Design the cap that closes a motor's rear, seats a bearing and carries the position sensors. Sizes in mm; z runs rearwards from the housing joint, and the cap may end at z 30.

- Housing: 58 H7 bore, cross outline 70 across, recess walls 20.5 from the centre lines. Winding wires reach z -4.7 at radius 28.
- M4 screws end at z 8, at (15, 30) and its quarter turns; 3 mm dowel at (-15, 30).
- Bearing: 22 x 7 from z 8.5, sliding, 24 N sideways. Washer and shim behind it, 0.9 together, push back with up to 57 N.
- Sensor board: 52.6 across, bore 28, rear face at z 11, pins and a cable tie 1 behind it. Its holder, bore 27.2 from z 7.4 to 9.4, turns 3° each way.
- Two M2.5 x 10 screws, radius 22, at 105° and 285°, lock it from outside, ending at z 5.5.
- Lead grommet on +x: 10 wide, to z 9, 3 mm ribs at x 31, y ±5. Just inside it, at x 24.5 to 29, the motor's own leads and their cable tie take up 8 of width from z -4 to 2.5.

Bearing seat, spigot and sensor pilot must share one axis. I mill the cap from 6061-T6 and cut all three in one set-up; only the back and its slots need a second.

A boss 27 across does two jobs: it leaves 2.5 of wall round the bearing, and the sensor holder turns on it. The seat runs on to a floor at z 16.4 for washer and shim. The board slides on a shelf at z 11, and two arc pockets in the shelf clear its pins and cable tie.

The locking screws pass 2.9 mm slots, curved over 6°. Wells 4.5 deep sink their heads and put their seats at z 15.5, from which 10 mm screws reach z 5.5.

The spigot is only 3 long, which keeps it 1.7 from the winding wires. The M4 threads are 10 deep for 8 of screw. With the back at z 20, at least 3.1 remain behind the bearing seat.

The model, in CadQuery:

```python
"""Rear cap, with z = 0 at the housing joint. Sizes named ..._Z count from the motor's front face, 80 mm ahead of it."""

from math import cos, radians, sin, tan
import cadquery as cq

FRAME = 70
FRONT_L, HOUSING_L, REAR_L = 18, 62, 20
REAR_Z = FRONT_L + HOUSING_L
RECESS, ROOT_R, EDGE_R = 20.5, 6, 5  # corner recesses: wall from the middle, root, outer edges
LEAD_IN, EDGE_BREAK = 0.5, 0.3
TIE_AT = (15, 30)
TIE_M = 4
TIE_THREAD, TIE_DRILLED = 10, 12.5  # depths in the rear cap
DOWEL_AT = (-15, 30)
DOWEL_D = 3
DOWEL_IN, DOWEL_GRIP, DOWEL_PILOT_D, DOWEL_DRILLED = 6, 0.02, 2.8, 7  # pressed into the cap, to the end of its reamed hole
PITCH = {4: 0.7, 5: 0.8}
DRILL_POINT = 118
STATOR_SEAT_D = 58
SPIGOT_PLAY = 0.05
REAR_SPIGOT_L = 3  # ends well clear of the winding's links
ROOM_D = 54
BEARING_D = 22
BEARING_W = 7
REAR_BEARING_Z = 88.5
BOSS_D, BOSS_Z, SHELF_Z, POCKET_Z = 27, 87.5, 91, 97  # the rear bearing's boss is also the sensor holder's pilot
END_RELIEF_D, END_RELIEF_DEPTH = 14, 0.5  # clears the shaft's end and the rear inner ring
BRIDGE = 36  # degrees from a board screw to the centre of a pocket's round end
WAVE_FITTED = 0.6
SHIM_T = 0.3
SHAFT_END_Z = REAR_BEARING_Z + BEARING_W
SHIM_Z = SHAFT_END_Z + WAVE_FITTED
FLOOR_Z = SHIM_Z + SHIM_T
HALL_ANGLE = 195
BOARD_SCREW_R = 22
BOARD_SCREW_ANGLE = 90
TIMING_SLOT_W, TIMING_ARC = 2.9, 6  # 12 electrical degrees each way
TIMING_WELL_W, TIMING_WELL_DEPTH = 6.5, 4.5  # sinks the screws' heads
NOTCH_W, RIB_X, RIB_D = 10, 31, 3
HALL_NOTCH = 9
GROMMET_X = 29
GROMMET_L = 7

TIMING_ANGLES = [HALL_ANGLE + side * BOARD_SCREW_ANGLE for side in (-1, 1)]
RIBS = [(RIB_X, side * NOTCH_W / 2) for side in (-1, 1)]
POCKET_R, POCKET_W = (ROOM_D + BOSS_D) / 4, (ROOM_D - BOSS_D) / 2 - 1
POCKETS = [(HALL_ANGLE, BOARD_SCREW_ANGLE - BRIDGE), (HALL_ANGLE + 180, 180 - BOARD_SCREW_ANGLE - BRIDGE)]  # middle and half arc


def point_length(d):
    return d / 2 / tan(radians(DRILL_POINT / 2))


def body(length):
    """The square with its four corner recesses."""
    return (
        cq.Workplane("XY")
        .box(FRAME, 2 * RECESS, length, centered=(True, True, False))
        .union(cq.Workplane("XY").box(2 * RECESS, FRAME, length, centered=(True, True, False)))
        .edges("|Z")
        .filter(lambda e: abs(abs(e.Center().x) - abs(e.Center().y)) < 1)
        .fillet(ROOT_R)
        .edges("|Z")
        .filter(lambda e: max(abs(e.Center().x), abs(e.Center().y)) > FRAME / 2 - 1)
        .fillet(EDGE_R)
    )


def turned(*profile):
    """The body of revolution about Z with these (radius, z) corners."""
    return cq.Workplane("XZ").polyline(profile).close().revolve(360, (0, 0, 0), (0, 1, 0))


def tapped_hole(size, thread, drilled):
    """A blind tapped hole from z = 0 along +z, with its chamfer and the drill's point."""
    r, core = size / 2, (size - PITCH[size]) / 2
    return turned((0, 0), (r + size / 8, 0), (r, size / 8), (r, thread), (core, thread), (core, drilled), (0, drilled + point_length(2 * core)))


def dowel_seat():
    """The reamed hole in a cap, from z = 0 along +z, with its chamfer and what the drill leaves under it."""
    r, pilot = (DOWEL_D - DOWEL_GRIP) / 2, DOWEL_PILOT_D / 2
    return turned((0, 0), (r + EDGE_BREAK, 0), (r, EDGE_BREAK), (r, DOWEL_IN), (pilot, DOWEL_IN), (pilot, DOWEL_DRILLED), (0, DOWEL_DRILLED + point_length(DOWEL_PILOT_D)))


def notch(height):
    """A grommet's way through the wall, with a groove for each of its ribs."""
    return (
        cq.Workplane("XY")
        .moveTo(GROMMET_X, 0)
        .rect(2 * GROMMET_L, NOTCH_W)
        .extrude(height)
        .union(cq.Workplane("XY").pushPoints(RIBS).circle(RIB_D / 2).extrude(height))
    )


def polar(radius, angle):
    return radius * cos(radians(angle)), radius * sin(radians(angle))


def arc_slot(z, radius, middle, half_arc, width):
    """The outline of a round-ended slot along an arc about Z, at height z."""
    inner, outer = radius - width / 2, radius + width / 2
    start, end = middle - half_arc, middle + half_arc
    return (
        cq.Workplane("XY", origin=(0, 0, z))
        .moveTo(*polar(outer, start))
        .threePointArc(polar(outer, middle), polar(outer, end))
        .tangentArcPoint(polar(inner, end), relative=False)
        .threePointArc(polar(inner, middle), polar(inner, start))
        .tangentArcPoint(polar(outer, start), relative=False)
        .close()
    )


spigot, seat = (STATOR_SEAT_D - SPIGOT_PLAY) / 2, BEARING_D / 2
boss, shelf, floor = (z - REAR_Z for z in (BOSS_Z, SHELF_Z, FLOOR_Z))

cap = body(REAR_L).union(
    turned((0, 0), (spigot, 0), (spigot, LEAD_IN - REAR_SPIGOT_L), (spigot - LEAD_IN, -REAR_SPIGOT_L), (0, -REAR_SPIGOT_L))
)
# room with the bearing boss and the board's shelf
cap = cap.cut(
    turned((0, -REAR_SPIGOT_L), (ROOM_D / 2, -REAR_SPIGOT_L), (ROOM_D / 2, shelf), (BOSS_D / 2, shelf), (BOSS_D / 2, boss + LEAD_IN),
           (BOSS_D / 2 - LEAD_IN, boss), (seat + LEAD_IN, boss), (seat, boss + LEAD_IN), (seat, floor), (0, floor))
)
cap = cap.cut(cq.Workplane("XY", origin=(0, 0, floor)).circle(END_RELIEF_D / 2).extrude(END_RELIEF_DEPTH))
for middle, half_arc in POCKETS:
    cap = cap.cut(arc_slot(shelf, POCKET_R, middle, half_arc, POCKET_W).extrude(POCKET_Z - SHELF_Z))

# notch for the sensor leads' grommet, and the timing slots with wells for their screws' heads
cap = cap.cut(notch(REAR_SPIGOT_L + HALL_NOTCH).translate((0, 0, -REAR_SPIGOT_L)))
for angle in TIMING_ANGLES:
    for width, depth in ((TIMING_SLOT_W, REAR_L - shelf), (TIMING_WELL_W, TIMING_WELL_DEPTH)):
        cap = cap.cut(arc_slot(REAR_L, BOARD_SCREW_R, angle, TIMING_ARC / 2, width).extrude(-depth))

tie_hole = tapped_hole(TIE_M, TIE_THREAD, TIE_DRILLED).translate((*TIE_AT, 0))
for k in range(4):
    cap = cap.cut(tie_hole.rotate((0, 0, 0), (0, 0, 1), 90 * k))
cap = cap.cut(dowel_seat().translate((*DOWEL_AT, 0)))

result = cap
```
